Everything in a 15 kg ward robot stands on this base member. Datum: middle x = 0, drive axle y = 0, rearward positive; millimetres.
- Drives, M5 from below: x ±71, ±84; y −22, 80.
- Mast foot, M6 from above: (±40, 66.7), (±20, 146.7); 81 N·m bending.
- M4 from above: packs (±73, 95.5/174.5); deck (±114, −38/85), (0, 25); caster bridge (±87, 189/211).
- M4 from below: rollers (±94, −43.5/−56.5); shells (±94, −69), (±130, 102), (±125, 136), (±105, 186); sensors (±36, −54).
- Resistor, M3 from above: (19.85, −4.3), (−19.85, −25.7).
- Bushes for 7 mm holes: (−56, −76), (±115.7, 95.9).
- Caster sweeps radius 63 about (0, 228).
- Shell inside: (55, −91), (100, −82), (127, −62), (139, 122), (129, 160), (99, 228). Wheel wells: x ±129.
- Low mass centre wanted; wet floors; 40 yearly.

Nearly every neighbour bolts to one level, so a flat plate does the job without a bend or a weld. Steel suits it: about 2.6 kg this low pulls the centre of mass down.

The plate is 4.76 mm S235. The mast's 81 N·m across a net width of 240 mm gives 81,000/(240 x 4.76²/6) = 89 MPa on average, under two fifths of yield; close to the bolts it is higher. The thickness also gives an M4 thread 6.8 pitches, so packs, deck, rollers and caster bridge screw straight into tapped holes. In 3 mm plate they would have 4.

The mast's M6 screws would have only 4.8 pitches, in soft steel, so their holes are 8.7 mm for self-clinching nuts. These are hardly longer in the thread, but hardened, so they hold more. Drives, shells and sensors get clearance holes for screws from below.

A bay of 66 mm radius clears the caster's sweep by 3 mm. The outline narrows to ±127 beside the wheels and follows the shell elsewhere. Laser cutting makes the outline and larger holes in one setting, without tooling; powder coat keeps off floor water.

The part in build123d (millimetres):

```python
"""Chassis."""

import math
from build123d import *

PLATE = 4.76
CLEAR = {2.2: 2.7, 2.5: 2.9, 3: 3.4, 4: 4.5, 5: 5.5, 6: 6.6}
CLINCH = {3: (4.2, 6.3, 1.5), 4: (5.4, 7.9, 2), 5: (6.4, 8.7, 2), 6: (8.7, 11, 4)}  # self-clinching nuts: hole, body, height
SIDES = (1, -1)  # left, right
BASE_ROWS = [
    (27, 150, -93, 294, 40, 3.4, 2.0),
    (60, 150, -107, 321, 34, 3.9, 2.05),
    (95, 149, -113, 315, 28, 4.3, 2.2),
    (130, 147, -102, 277, 24, 4.3, 2.3),
    (160, 143, -82, 247, 24, 4.2, 2.3),
    (183, 131, -61, 224, 32, 3.9, 2.15),
    (208, 103, -24, 201, 61, 3.3, 2.15),
    (235, 70, 27, 179, 95, 2.6, 2.2),
    (259, 47, 68, 169, 118, 2.2, 2.2),
]
FOOT_Z = BASE_ROWS[-1][0]
MAST_Y = BASE_ROWS[-1][4]
CARRIER_FOOT = (36, -54)
FRONT_LEDGES = [(94, -69), (130, 102)]
TAIL_LEDGES = [(125, 136), (105, 186)]
DRIVE_SCREWS = [(x, y) for x in (71, 84) for y in (-22, 80)]
CHASSIS_TOP = 38
CHASSIS_UNDER = CHASSIS_TOP - PLATE
CHASSIS_LINE = [(55, -86), (100, -75), (115, -66), (127, -54), (127, 76), (136, 86), (136, 122), (126, 160), (110, 200), (94, 228)]
CASTER_Y = 228
CASTER_BAY = 66
BRIDGE_SCREWS = [(87, 189), (87, 211)]
ROLLER_X = 76
ROLLER_Y = -77
ROLLER_FOOT = (14, 40)
ROLLER_SCREW, ROLLER_PITCH = 18, 13
BATTERY_AT = (73, 135)
CLAMP_SCREW = 39.5
LIGHT_FRONT, LIGHT_SIDE, LIGHT_TURN = (0, -76), (104, 132), 18
LIGHT_L = (120, 84)
LIGHT_LEAD = 4
LEAD_HOLE = 7
FLANGE_HOLES = [(40, -40), (20, 40)]
REAR_PILLAR, FRONT_PILLAR, MIDDLE_PILLAR = (114, 85), (114, -38), (0, 25)
RESISTOR_AT = (0, -15)
RESISTOR_HOLES = [(19.85, 10.7), (-19.85, -10.7)]  # the 50 W housing's pattern, 39.7 x 21.4
LEAN = 3
LEAN_SLOPE = math.tan(math.radians(LEAN))
SOCKET_Y = MAST_Y + (CHASSIS_TOP + PLATE - FOOT_Z) * LEAN_SLOPE


def outline(points, plane=Plane.XY, radius=0):
    """A sketch of a polygon, with one radius for all corners or one for each."""
    with BuildSketch(plane) as sketch:
        with BuildLine():
            Polyline(*points, close=True)
        make_face()
        for (u, v), r in zip(points, radius if isinstance(radius, (tuple, list)) else [radius] * len(points)):
            if r:
                fillet(sketch.vertices().sort_by_distance((u, v, 0))[0], r)
    return sketch.sketch


def mirrored(half):
    """A symmetric polygon from its half on the positive side."""
    return [*half, *[(-u, v) for u, v in reversed(half)]]


def both(points):
    """Points on the left side, then their twins on the right."""
    return [(side * x, y) for side in SIDES for x, y in points]


CLAMP_SCREWS = [(x, y + way * CLAMP_SCREW) for x, y in both([BATTERY_AT]) for way in SIDES]
LONG_PILLARS = both([REAR_PILLAR]) + both([FRONT_PILLAR]) + [MIDDLE_PILLAR]
RESISTOR_SCREWS = [(RESISTOR_AT[0] + x, RESISTOR_AT[1] + y) for x, y in RESISTOR_HOLES]
ROLLER_HOLES = [(ROLLER_SCREW, (sum(ROLLER_FOOT) + j * ROLLER_PITCH) / 2) for j in SIDES]
ROLLER_SCREWS = both([(ROLLER_X + x, ROLLER_Y + y) for x, y in ROLLER_HOLES])
SOCKET_SCREWS = [(x, SOCKET_Y + y) for x, y in both(FLANGE_HOLES)]
CHASSIS_THREADS = {4: CLAMP_SCREWS + ROLLER_SCREWS + LONG_PILLARS + both(BRIDGE_SCREWS), 3: RESISTOR_SCREWS}
SHELL_SCREWS, CARRIER_SCREWS = both(FRONT_LEDGES) + both(TAIL_LEDGES), both([CARRIER_FOOT])
SIDE_LIGHTS = [Location((side * LIGHT_SIDE[0], LIGHT_SIDE[1], CHASSIS_UNDER), (0, 0, 90 + side * LIGHT_TURN)) for side in SIDES]
SIDE_LEADS = [(place * Location((LIGHT_LEAD - LIGHT_L[1] / 2, 0, 0))).position for place in SIDE_LIGHTS]
FRONT_LEAD = Vector(LIGHT_LEAD - LIGHT_L[0] / 2, LIGHT_FRONT[1], CHASSIS_UNDER)

with BuildPart() as part:
    with BuildSketch():
        add(outline(mirrored(CHASSIS_LINE), radius=4))
        with Locations((0, CASTER_Y)):
            Circle(CASTER_BAY, mode=Mode.SUBTRACT)
        holes = [(CLEAR[5], both(DRIVE_SCREWS)), (CLEAR[4], SHELL_SCREWS + CARRIER_SCREWS), (CLINCH[6][0], SOCKET_SCREWS),
                 (LEAD_HOLE, [(p.X, p.Y) for p in (*SIDE_LEADS, FRONT_LEAD)]), *CHASSIS_THREADS.items()]
        for d, places in holes:
            with Locations(places):
                Circle(d / 2, mode=Mode.SUBTRACT)
    extrude(amount=PLATE)

result = part.part
```
